Two joints of an underwater vehicle's hull are held by split bands, and inside each band half a pair of replaceable half-round rails bears on the hulls' tapered flanges, which makes 480 rails a year. From the joint's middle plane, a flange's flank runs from 15 mm at 90.5 mm radius to 16.6 mm at 84.5 mm, where a neck begins; the band half is 90.9 mm in inside radius, has an inward lip from 26 mm outward, and ends 0.8 mm short of the plane in which the band is split. Over each rail it has five countersunk holes for M3 screws, 21 mm from the middle plane and at 18°, 54°, 90°, 126° and 162° from the split plane. The joint must hold 700 N of inner overpressure and 100 N m of bending while the vehicle is lifted, and is opened often on wet, salty decks.

Spread round the flange at about 87.7 mm radius, the overpressure gives 1.3 N/mm and the bending 4.1 N/mm at its worst point. That is little for aluminium, so wear and replacement decide the design. The rail is 6061-T6, turned as a full ring and cut in two.

Its section is 6 mm thick, from 84.9 to 90.9 mm radius. One side has the flange's 15° taper; the other stands against the band's lip at 26 mm, so the axial force goes into the lip and not into the screws. The inside clears the neck by 0.4 mm, which lets the band draw inward.

The ends stop 1.6 mm from the split plane, so the rails cannot meet before the band halves do. Five M3 threads, 36° apart, take screws from outside the band and make the rail replaceable.

The model, in build123d:

```python
"""Jaw. Replaceable tapered rail inside a wide band"""

import math
from typing import NamedTuple
from build123d import *

HULL_R = 95
LEAD = 0.5  # chamfer of the rail's inner edge, on the lip's side
PITCH = {3: 0.5, 4: 0.7, 5: 0.8, 6: 1, 8: 1.25}
FINE = 1.5  # pitch of threads that PITCH does not list


class Band(NamedTuple):
    half: float  # half the width
    flank: float  # from the middle to the top of the tapered flank
    flange_r: float
    neck_r: float
    screws: tuple  # places of the tangential screws


WIDE = Band(28, 15, 90.5, 84.5, (-5.5, 5.5))
FLANK_ANGLE = 15
BAND_GAP = 0.4
SPLIT = 0.8
JAW_END = 26
JAW_SCREW_X = 21
JAW_SCREW_ROLLS = (18, 54, 90, 126, 162)


class Arc(NamedTuple):
    """A corner that is reached along an arc."""
    x: float
    r: float
    radius: float


class Broken(NamedTuple):
    """A chamfered corner."""
    x: float
    r: float
    size: float = LEAD


class Drilled(NamedTuple):
    """A hole: plain, reamed, tapped (through) or blind (tapped to its depth, drilled two pitches further)."""
    at: tuple
    along: tuple
    d: float
    depth: float
    kind: str = "plain"
    sink: float = 0
    pointed: bool = False

    @property
    def pitch(self):
        return PITCH.get(self.d, FINE)


BASE = (Align.CENTER, Align.CENTER, Align.MIN)


def polar(r, roll):
    """y and z at an angle from the top toward starboard."""
    return -r * math.sin(math.radians(roll)), r * math.cos(math.radians(roll))


def radial(x, roll, d, depth, kind="plain", r=HULL_R, **more):
    return Drilled((x, *polar(r, roll)), (0, *polar(-1, roll)), d, depth, kind, **more)


def section(*outline, origin=0):
    """Half section of a turned piece, from (x, r) corners."""
    points = []
    for before, here, after in zip(outline[-1:] + outline[:-1], outline, outline[1:] + outline[:1]):
        if isinstance(here, Broken):
            points += [tuple(Vector(here[:2]) + (Vector(to[:2]) - Vector(here[:2])).normalized() * here.size)[:2] for to in (before, after)]
        else:
            points.append(here)
    with BuildSketch() as sketch:
        with BuildLine():
            for a, b in zip(points[-1:] + points[:-1], points):
                ends = (a[0] - origin, a[1]), (b[0] - origin, b[1])
                RadiusArc(*ends, b.radius) if isinstance(b, Arc) else Line(*ends)
        make_face()
    return sketch.sketch


def rod(at, along, d, length, mode=Mode.ADD):
    with Locations(Plane(origin=at, z_dir=along)):
        Cylinder(d / 2, length, align=BASE, mode=mode)


def drill(holes, origin=0):
    for hole in holes:
        at, along = Vector(hole.at) - (origin, 0, 0), Vector(hole.along)
        run_in = min(hole.d / 2, 2)
        rod(at - along * run_in, along, hole.d, hole.depth + run_in, Mode.SUBTRACT)
        if hole.kind == "blind":
            rod(at, along, hole.d - hole.pitch, hole.depth + 2 * hole.pitch, Mode.SUBTRACT)
        if hole.pointed:
            with Locations(Plane(origin=at + along * hole.depth, z_dir=along)):
                Cone(hole.d / 2, 0, 0.3 * hole.d, align=BASE, mode=Mode.SUBTRACT)
        if hole.sink:
            with Locations(Plane(origin=at, z_dir=along)):
                Cone(hole.sink / 2, 0, hole.sink / 2, align=BASE, mode=Mode.SUBTRACT)


def flank(band, r):
    return band.flank + (band.flange_r - r) * math.tan(math.radians(FLANK_ANGLE))


def keep_half(gap=SPLIT):
    split(bisect_by=Plane.XZ.offset(gap), keep=Keep.TOP)


JAW_HOLES = [radial(JAW_SCREW_X, roll, 3, 7, "tapped", WIDE.flange_r + BAND_GAP) for roll in JAW_SCREW_ROLLS]

jaw_r, web_r = WIDE.neck_r + BAND_GAP, WIDE.flange_r + BAND_GAP
with BuildPart() as jaw:
    revolve(section((flank(WIDE, web_r), web_r), (JAW_END, web_r), Broken(JAW_END, jaw_r), (flank(WIDE, jaw_r), jaw_r)), Axis.X)
    keep_half(2 * SPLIT)
    drill(JAW_HOLES)

result = jaw.part
```
